We need the floor and two long sides of an oil tank for a hydraulic power unit. It holds 28 L of mineral oil, about 152 mm deep, at up to 65 °C. Heights are from the floor's underside, lengths from mid-length.

- Ends: two flat walls, 380 mm wide, 494 mm apart inside.
- Top, 194 mm up: an end bar 330 mm long lies between the long sides' upper edges at each end. The lid's gasket needs a flat land 165 to 180 mm either side of the centreline.
- Left side: drain boss with a 27.6 mm spigot, 27 up, 200 forward; level gauge on two M10 bolts, 95 and 171 up, 120 back; a 120 mm hand opening, 99 up at mid-length, under a 164 mm gasket.
- Floor: a flat baffle stands on it.

Forks running from side to side under the floor lift the filled unit, 91 kg. 400 a year.

Floor, sides and top flanges are one sheet of 3 mm S235, laser cut and folded four times, so the floor's long edges have no seam. The end walls, bars, baffle and boss are MIG welded to it. All folds have a 3 mm inside radius and need one tool.

The top edges turn 25 mm inward. That brings them to the ends of the 330 mm bars and leaves a flat from 165 to 184 mm off the centreline, enough for the gasket.

Oil 152 mm deep presses on the floor with 870 × 9.81 × 0.152 = 1.3 kPa, so oil pressure does not set the thickness. The forks cross the full width, so the upright sides bring the lid's load straight down to them.

The side is flat for 182 mm between its bends. The 164 mm gasket fits there with 11 mm to spare below and 7 mm above. The other holes are 28 mm for the boss and 10.5 mm for the gauge bolts.

The model, in FreeCAD:

```python
"""Trough."""

import FreeCAD as App
import Part
from FreeCAD import Vector

TANK_W, TANK_H = 380, 245
TANK_D, WALL, FLOOR_Z, FLANGE = 500, 3, 51, 25  # the floor is raised, so that the whole unit can be lifted on a fork
BAR_L = TANK_W - 2 * FLANGE
DRAIN_Y = -200
DRAIN_Z = 78
BOSS_SEAT = 28
LEVEL_Y, LEVEL_Z, LEVEL_PITCH, LEVEL_HOLE = 120, 184, 76, 10.5  # in the left side
HATCH_Z = 150
HATCH_HOLE = 120
LEVEL_HOLES = [(LEVEL_Y, LEVEL_Z + s * LEVEL_PITCH / 2) for s in (-1, 1)]
LEFT_HOLES = [(BOSS_SEAT, [(DRAIN_Y, DRAIN_Z)]), (LEVEL_HOLE, LEVEL_HOLES), (HATCH_HOLE, [(0, HATCH_Z)])]

height = TANK_H - FLOOR_Z


def rounded_box(width, depth, z0, z1, radius):
    """A box centred on the Z axis, with its edges along Y rounded."""
    box = Part.makeBox(width, depth, z1 - z0, Vector(-width / 2, -depth / 2, z0))
    edges = [e for e in box.Edges if abs(e.Length - depth) < 1e-6]
    return box.makeFillet(radius, edges)


trough = rounded_box(TANK_W, TANK_D - 2 * WALL, 0, height, 2 * WALL)
trough = trough.cut(rounded_box(TANK_W - 2 * WALL, TANK_D, WALL, height - WALL, WALL))
trough = trough.cut(Part.makeBox(BAR_L, TANK_D, height, Vector(-BAR_L / 2, -TANK_D / 2, height / 2)))

for d, places in LEFT_HOLES:
    for y, z in places:
        start = Vector(-TANK_W / 2 - WALL, y, z - FLOOR_Z)
        trough = trough.cut(Part.makeCylinder(d / 2, 3 * WALL, start, Vector(1, 0, 0)))

result = trough
Part.show(result)
```
